Fingers lift a hot pot lid by this part. Datum: the centre of the lid's top face, on the screw's axis.

The lid is flat to a radius of 25 mm, then rises to a ring 6.5 mm high at radius 45. An M4 screw comes up through the centre and reaches 6.4 mm above the datum. A ball-shaped pip, 6 mm in radius and 1 mm high, stands on the lid 9 mm off the axis, to stop the part from turning. Packing leaves 20 mm of height.

The lid and its fittings weigh about 0.1 kg. Steam keeps the lid at 100 °C, and flame round the pot can bring the part to 150 °C. The screw is tightened once and must hold for years of use with wet or cold hands. Plan for 50,000 a year.

I mould it in phenolic, which stays hard at 150 °C and conducts little heat to the fingers. Threads in phenolic would chip, so a blind brass insert, 6.3 mm across and 8 mm long, is moulded in. Its 7 mm of thread takes the screw's 6.4 mm without bottoming.

The top is 50 mm across, with three lobes. The hollows between them come within 12.5 mm of the axis, so wet fingers can pull and turn without slipping. Under the lobes the body coves in to a 32.5 mm foot, which leaves 7.3 mm of height for fingertips. The whole knob is 10.9 mm high, well inside the packing limit.

A ball-shaped hollow in the foot fits over the lid's pip. The mould parts at the widest edge, 8.3 mm up, with 1.5° of draft both ways, and a 0.25 mm step hides the seam. The top edge is rounded at 0.4 mm.

CAD program (CadQuery, mm):

```python
"""Knob."""

from math import atan2, cos, degrees, radians, sin, tan
import cadquery as cq

PIP_AT, PIP_BALL, PIP_HEIGHT = 9, 6, 1  # pressed up into the knob's foot, so that the knob can't twist loose
KNOB_D, KNOB_FOOT_D, KNOB_WAIST, KNOB_H = 50, 32.5, 12.5, 10.5
KNOB_LOBES, LOBE_ANGLE = 3, 38
KNOB_EDGE, KNOB_PARTING, KNOB_SEAM, KNOB_CROWN, KNOB_ROUND = 3.2, 8.3, 0.25, 0.4, 0.4
COVE_ANGLE = 80  # at which the cove under the lobes leaves the foot
INSERT_D, INSERT_LENGTH, INSERT_WAIST, INSERT_GROOVE = 6.3, 8, 5.3, 1.5  # blind, knurled brass, moulded into the knob
DRAFT = 1.5  # degrees, both ways from the parting


def polar(radius, angle, z=0):
    return cq.Vector(radius * cos(radians(angle)), radius * sin(radians(angle)), z)


def arc_middle(start, end, angle):
    """Middle of the arc that leaves start at the given angle and ends at end."""
    chord = end - start
    bend = (degrees(atan2(chord.y, chord.x)) - angle) / 2
    return start + polar(chord.Length / 2 / cos(radians(bend)), angle + bend)


def knob_body():
    r, foot = KNOB_D / 2, KNOB_FOOT_D / 2
    lean = tan(radians(DRAFT))
    top = cq.Vector(r - KNOB_SEAM - (KNOB_H - KNOB_PARTING) * lean, KNOB_H)
    under = cq.Vector(r - (KNOB_PARTING - KNOB_H + KNOB_EDGE) * lean, KNOB_H - KNOB_EDGE)
    crown = cq.Vector(0, KNOB_H + KNOB_CROWN)
    knob = (
        cq.Workplane("XZ")
        .moveTo(0, 0)
        .lineTo(foot, 0)
        .threePointArc(arc_middle(cq.Vector(foot, 0), under, COVE_ANGLE), under)
        .lineTo(r, KNOB_PARTING)
        .lineTo(r - KNOB_SEAM, KNOB_PARTING)
        .lineTo(top.x, top.y)
        .threePointArc(arc_middle(crown, top, 0), crown)
        .close()
        .revolve(360, (0, 0, 0), (0, 1, 0))
    )
    # Finger hollows between the lobes, drafted both ways from the seam
    corner = polar(r, 180 / KNOB_LOBES - LOBE_ANGLE / 2)
    sag = corner.x - KNOB_WAIST
    hollow = (corner.y ** 2 + sag ** 2) / (2 * sag)
    wider = hollow + KNOB_H * lean
    upper = cq.Solid.makeCone(hollow + KNOB_SEAM, wider + KNOB_SEAM, KNOB_H)
    lower = cq.Solid.makeCone(wider, hollow, KNOB_H, pnt=cq.Vector(0, 0, -KNOB_H))
    hollows = cq.Workplane("XY", origin=(0, 0, KNOB_PARTING)).polarArray(
        KNOB_WAIST + hollow, 180 / KNOB_LOBES, 360, KNOB_LOBES
    )
    knob = knob.cut(hollows.eachpoint(lambda loc: upper.moved(loc), True))
    knob = knob.cut(hollows.eachpoint(lambda loc: lower.moved(loc), True))
    # Round the rim of the crown, leaving out the seam line that runs in from it along y = 0
    knob = knob.faces(">Z").edges().filter(lambda e: e.BoundingBox().ylen > 1).fillet(KNOB_ROUND)
    return knob.cut(cq.Workplane("XY", origin=(PIP_AT, 0, PIP_HEIGHT - PIP_BALL)).sphere(PIP_BALL))


def make_insert():
    groove = (
        cq.Workplane("XY", origin=(0, 0, (INSERT_LENGTH - INSERT_GROOVE) / 2))
        .circle(INSERT_D)
        .circle(INSERT_WAIST / 2)
        .extrude(INSERT_GROOVE)
    )
    return cq.Workplane("XY").circle(INSERT_D / 2).extrude(INSERT_LENGTH).cut(groove)


result = knob_body().cut(make_insert())
```
